Two folding propeller blades need a yoke on the drum of a drone's rear motor. Datum: the drum's rear face, z aft.

The drum is 64 mm across. A 41 mm tube stands 30.5 mm out of it and holds a bearing with a 37 mm outer ring, whose rear face is at z 31. That ring must be held against thrust. The drum has four M3 threads at radius 26, 47° to either side of the blade line, and six 7 mm air outlets at radius 25.2, at 68°, 90° and 112° on both sides.

Each blade root is 19 wide and 9 thick, rounded about a 4 mm pivot hole. The pivots lie 31 mm off the axis at z 9. Blades swing from 5° forward to 87° aft and must find stops.

A 24 g blade, its centre 122 mm out, turns at up to 5,400 rpm; torque reaches 2 N m. Outdoors. 40 a year.

Spin sets the load: 0.024 kg x 565² x 0.122 m = 935 N on each pivot. The two pulls oppose each other through one solid piece, so the four screws take none of that load. The torque gives them about 19 N each. I turn it from 6061-T6 and mill the ears and slots.

The ears are 30 mm wide over a 19.4 mm slot, which leaves two 5.3 mm lugs. A 4 mm shoulder screw in double shear bears on them with 935 / (2 x 5.3 x 4) = 22 MPa. The slot's floor and inner wall are the blades' stops. Flats beside the ears clear the screws' heads and nuts.

Behind the ears the body necks down to 45 mm, so the folded blades lie past it. The 41.06 mm bore centres on the drum's tube, and a lip at z 31 holds the bearing's ring. The air holes sit 1 mm further out than the drum's, which leaves 2.2 mm of wall beside the bore.

CAD program (FreeCAD, mm):

```python
"""Pusher cap. The yoke of both blades. z runs aft, and the drum's rear face lies at z = 56."""

import math
import FreeCAD as App
import Part
from FreeCAD import Vector

BEARING_W = 7
BEARINGS_Z = (47, 80)
DRUM_D = 64
DRUM_FACE = 56
DRUM_TUBE_D = 41
LIP_D = 33
DRUM_HOLES = (25.2, 7, (68, 90, 112))
CAP_HOLES_R = 26.2
HUB_SCREWS = (26, (47, 133))
HUB_SCREW_SEAT = 65
CAP_CONE, CAP_NECK_D, CAP_FLATS, EARS, CAP_FILLET = (71, 78), 45, 49, (78, 30), 2.5
BLADE_PIVOT = (31, 65)
BLADE_BOLT = (4, 3, 7)
BLADE_ROOT = (19, 9, 14)
BLADE_PLAY = (1, 0.2, 0.7)
RIGHT = Vector(0, -1, 0)


def turn_profile(*points):
    """Revolves a profile of (radius, z) corners about z."""
    corners = [Vector(r, 0, z) for r, z in points]
    profile = Part.Face(Part.makePolygon(corners + corners[:1]))
    return profile.revolve(Vector(0, 0, 0), Vector(0, 0, 1), 360)


BEARING_END = BEARINGS_Z[1] + BEARING_W
PUSHER_CAP_END = BEARING_END + 2
SLOT_WALL, SLOT_W, SLOT_FLOOR = BLADE_PIVOT[0] - BLADE_ROOT[1] / 2 - BLADE_PLAY[0], BLADE_ROOT[0] + 2 * BLADE_PLAY[1], BLADE_PIVOT[1] - BLADE_ROOT[1] / 2 - BLADE_PLAY[2]


def opposed(radius, angles):
    return [(radius * math.cos(math.radians(a + half)), radius * math.sin(math.radians(a + half))) for a in angles for half in (0, 180)]


def drum_holes(radius=DRUM_HOLES[0]):
    """The cooling air leaves the motor by these, through drum and cap."""
    return opposed(radius, DRUM_HOLES[2])


def pusher_cap_blank():
    bore, neck, (foot, top) = DRUM_TUBE_D / 2 + 0.03, CAP_NECK_D / 2, CAP_CONE
    return turn_profile((bore + 0.4, DRUM_FACE), (EARS[0] / 2, DRUM_FACE), (EARS[0] / 2, foot), (DRUM_D / 2, foot), (neck, top), (neck, PUSHER_CAP_END - 1.5), (neck - 1.5, PUSHER_CAP_END),
                        (LIP_D / 2 + 0.5, PUSHER_CAP_END), (LIP_D / 2 + 0.5, BEARING_END), (bore, BEARING_END), (bore, DRUM_FACE + 0.4))


def pusher_cap_outline(radius=CAP_FILLET):
    """The flats beside the ears leave room for the blade bolts' heads and nuts."""
    length = EARS[0] + 2
    outline = Part.makeCylinder(DRUM_D / 2, PUSHER_CAP_END)
    outline = outline.common(Part.makeBox(CAP_FLATS, 2 * DRUM_D, PUSHER_CAP_END, Vector(-CAP_FLATS / 2, -DRUM_D, 0)))
    outline = outline.fuse(Part.makeBox(length, EARS[1], PUSHER_CAP_END, Vector(-length / 2, -EARS[1] / 2, 0))).removeSplitter()
    corners = [e for e in outline.Edges
               if e.BoundBox.ZLength > 1
               and abs(abs(e.CenterOfMass.x) - CAP_FLATS / 2) < 0.01
               and abs(abs(e.CenterOfMass.y) - EARS[1] / 2) < 0.01]
    return outline.makeFillet(radius, corners)


cap = pusher_cap_blank().common(pusher_cap_outline())

slot = Part.makeBox(20, SLOT_W, PUSHER_CAP_END - SLOT_FLOOR, Vector(SLOT_WALL, -SLOT_W / 2, SLOT_FLOOR))
slot = slot.makeFillet(CAP_FILLET, [e for e in slot.Edges if e.BoundBox.ZLength > 1])
cuts = [slot, slot.rotated(Vector(0, 0, 0), Vector(0, 0, 1), 180)]
for x in (BLADE_PIVOT[0], -BLADE_PIVOT[0]):
    cuts.append(Part.makeCylinder(BLADE_BOLT[0] / 2, EARS[1], Vector(x, EARS[1] / 2, BLADE_PIVOT[1]), RIGHT))
for x, y in opposed(*HUB_SCREWS):
    cuts.append(Part.makeCylinder(1.7, HUB_SCREW_SEAT - DRUM_FACE, Vector(x, y, DRUM_FACE)))
    cuts.append(Part.makeCylinder(3.1, 20, Vector(x, y, HUB_SCREW_SEAT)))
for x, y in drum_holes(CAP_HOLES_R):
    cuts.append(Part.makeCylinder(DRUM_HOLES[1] / 2, 24, Vector(x, y, DRUM_FACE)))
for tool in cuts:
    cap = cap.cut(tool)

result = cap.removeSplitter()
Part.show(result)
```
